The user squeezes stripping pliers through two soft handles. This one covers the bent handle and must feel comfortable in the palm without shifting.

- Steel tang: 2.5 mm thick and 13 mm wide, with a round end 90 mm from the grip's mouth.
- Its middle line bends at 195 mm radius; the first 5 mm inside the mouth belongs to the arm's straight run-in.
- Two 3.5 mm holes pass through the tang, 25 and 60 mm from the mouth.
- Load: 300 N squeeze about 55 mm from the mouth, and 150 N outwards when the handles are pulled apart.
- 0 to 40 °C, dust, damp air.
- 50,000 a year, at low cost.

A sleeve pushed onto a bent flat tang could creep off, so I mould plasticised PVC straight over the steel. It fills the two holes and joins both faces through them, which keys the grip against sliding.

The neck is flat, 16.8 × 5.2 mm, and leaves 1.35 mm of PVC over each face of the tang. From 22 mm on, the section is an oval 17.6 × 10 mm, which spreads the squeeze over the palm. There the cover is 3.75 mm at the middle and 2.3 mm at the edges. The grip follows the tang's 195 mm bend, so the edge cover stays even, and its round end closes 2.3 mm beyond the steel.

The oval falls away on both sides of a flat parting, so it leaves the mould without added draft. Pins hold the tang central while the PVC flows, and leave a 2 mm hole on each face, 85 mm from the mouth.

The model, in FreeCAD:

```python
"""Curved grip.

The origin is the pliers' pivot, in the mating plane where the two arms meet (z = 0).
The middle of the grip's mouth is at x = 44.2, y = 16.1, and the tang lies from z = 0 to 2.5.
"""

import math
import FreeCAD as App
import Part
from FreeCAD import Vector

ARM_T = 2.5
EDGE_R = 0.35  # die roll on the outer face; no wider than die and face grinding leave it
TANG_W = 13
TANG_KINK = 5  # inside the grip's mouth, where the tang starts to follow the grip
KEY_D, KEY_AT = 3.5, (25, 60)  # holes that key a grip to its tang
CURVED = ((44.2, 16.1), 4, 195)
GRIP_L = 83.5  # to the centre of the round end
NECK_W, NECK_R, MOUTH_R = 16.8, 2, 0.6
SWELL_AT, SWELL_W, BLEND_R = 22, 17.6, 4
NECK_T, SWELL_T = 5.2, 10
EYE_D, EYE_AT = 2, 85  # left by the pins that centre the tang in the mould


def spot(place, x, y):
    """The point (x, y) of a placed frame."""
    point = place.multVec(Vector(x, y, 0))
    return point.x, point.y


def on_grip(grip, s):
    """The frame on a grip's middle line, s from its mouth."""
    mouth, heading, radius = grip
    up = Vector(0, 0, 1)
    return (
        App.Placement(Vector(*mouth, 0), App.Rotation(up, heading))
        * App.Placement(Vector(0, -radius, 0), App.Rotation(up, -math.degrees(s / radius)))
        * App.Placement(Vector(0, radius, 0), App.Rotation())
    )


def tang(grip):
    """Corners (x, y, radius) of a tang: out along its -y edge and back along the other."""
    lead, edges = 2, []
    start, end = on_grip(grip, TANG_KINK + lead), on_grip(grip, GRIP_L)
    for y in (-TANG_W / 2, TANG_W / 2):
        radius = grip[2] + y
        reach = radius * math.tan((GRIP_L - TANG_KINK - lead) / grip[2] / 2)
        edges.append([
            (*spot(start, -lead, y), 20),
            (*spot(start, reach, y), radius),
            (*spot(end, TANG_W / 2, y), TANG_W / 2 - 0.5),
        ])
    return edges[0] + edges[1][::-1]


THROAT = (22.7, 5.3)
# the tang and the root of its arm, which ends well outside the grip
FRONT_OUTLINE = [(*THROAT, 2.5), *tang(CURVED), (9.5, 14.8, 2.5)]


def rounded(corners):
    """A face from corners (x, y, radius)."""
    points = [Vector(x, y, 0) for x, y, _ in corners]
    arcs = []
    for i, corner in enumerate(points):
        radius = corners[i][2]
        back = (points[i - 1] - corner).normalize()
        ahead = (points[(i + 1) % len(points)] - corner).normalize()
        inward = (back + ahead).normalize()
        half = back.getAngle(ahead) / 2
        setback = radius / math.tan(half)
        arcs.append(Part.Arc(
            corner + back * setback,
            corner + inward * (radius / math.sin(half) - radius),
            corner + ahead * setback,
        ))
    edges = []
    for arc, following in zip(arcs, arcs[1:] + arcs[:1]):
        edges += [arc.toShape(), Part.makeLine(arc.EndPoint, following.StartPoint)]
    return Part.Face(Part.Wire(edges))


def key_holes(grip):
    return [spot(on_grip(grip, s), 0, 0) for s in KEY_AT]


def blank(outline, grip):
    """An arm's plate with its die roll and key holes, on the +z side of the mating plane."""
    plate = rounded(outline).extrude(Vector(0, 0, ARM_T))
    rim = [e for e in plate.Edges if e.BoundBox.ZMin > ARM_T / 2]
    plate = plate.makeFillet(EDGE_R, rim)
    for x, y in key_holes(grip):
        plate = plate.cut(Part.makeCylinder(KEY_D / 2, ARM_T, Vector(x, y, 0)))
    return plate


def grip_body(grip):
    """The outside of a grip about its middle plane: a flat neck, and an oval swell with round ends."""
    mouth, _, radius = grip
    bend = (Vector(-radius, 0, 0), Vector(0, -1, 0))

    def across(s):
        """The frame of a cross-section: x across the grip, y up."""
        return on_grip(grip, s) * App.Placement(Vector(), App.Rotation(Vector(1, 1, 1), 120))

    oval = Part.Ellipse(Vector(0, 0, 0), SWELL_W / 2, SWELL_T / 2)
    body = Part.Face(Part.Wire([oval.toShape()])).revolve(
        *bend, math.degrees((GRIP_L - SWELL_AT) / radius)
    )
    body.Placement = across(SWELL_AT)

    half_oval = Part.Face(Part.Wire([
        Part.ArcOfEllipse(oval, -math.pi / 2, math.pi / 2).toShape(),
        Part.makeLine(Vector(0, SWELL_T / 2, 0), Vector(0, -SWELL_T / 2, 0)),
    ]))
    for s, way in ((SWELL_AT, 1), (GRIP_L, -1)):
        cap = half_oval.revolve(Vector(0, 0, 0), Vector(0, way, 0), 180)
        cap.Placement = across(s)
        body = body.fuse(cap)

    w, t = NECK_W / 2, NECK_T / 2
    neck = rounded([(-w, -t, NECK_R), (w, -t, NECK_R), (w, t, NECK_R), (-w, t, NECK_R)]).revolve(
        *bend, math.degrees(SWELL_AT / radius)
    )
    neck.Placement = across(0)
    body = body.fuse(neck)

    # only the seam between neck and swell is made of splines
    seam = [
        e for e in body.Edges
        if not e.Degenerated and isinstance(e.Curve, Part.BSplineCurve)
    ]
    body = body.makeFillet(BLEND_R, seam)
    middle = Vector(*mouth, 0)
    mouth_face = min(body.Faces, key=lambda f: f.CenterOfMass.distanceToPoint(middle))
    return body.makeFillet(MOUTH_R, mouth_face.Edges)


def grip_on(outline, grip):
    """A grip round the tang of that blank."""
    eye = Part.makeCylinder(
        EYE_D / 2, 2 * SWELL_T, Vector(*spot(on_grip(grip, EYE_AT), 0, 0), -SWELL_T)
    )
    return (
        grip_body(grip)
        .translated(Vector(0, 0, ARM_T / 2))
        .cut(blank(outline, grip))
        .cut(eye)
    )


result = grip_on(FRONT_OUTLINE, CURVED)
Part.show(result)
```
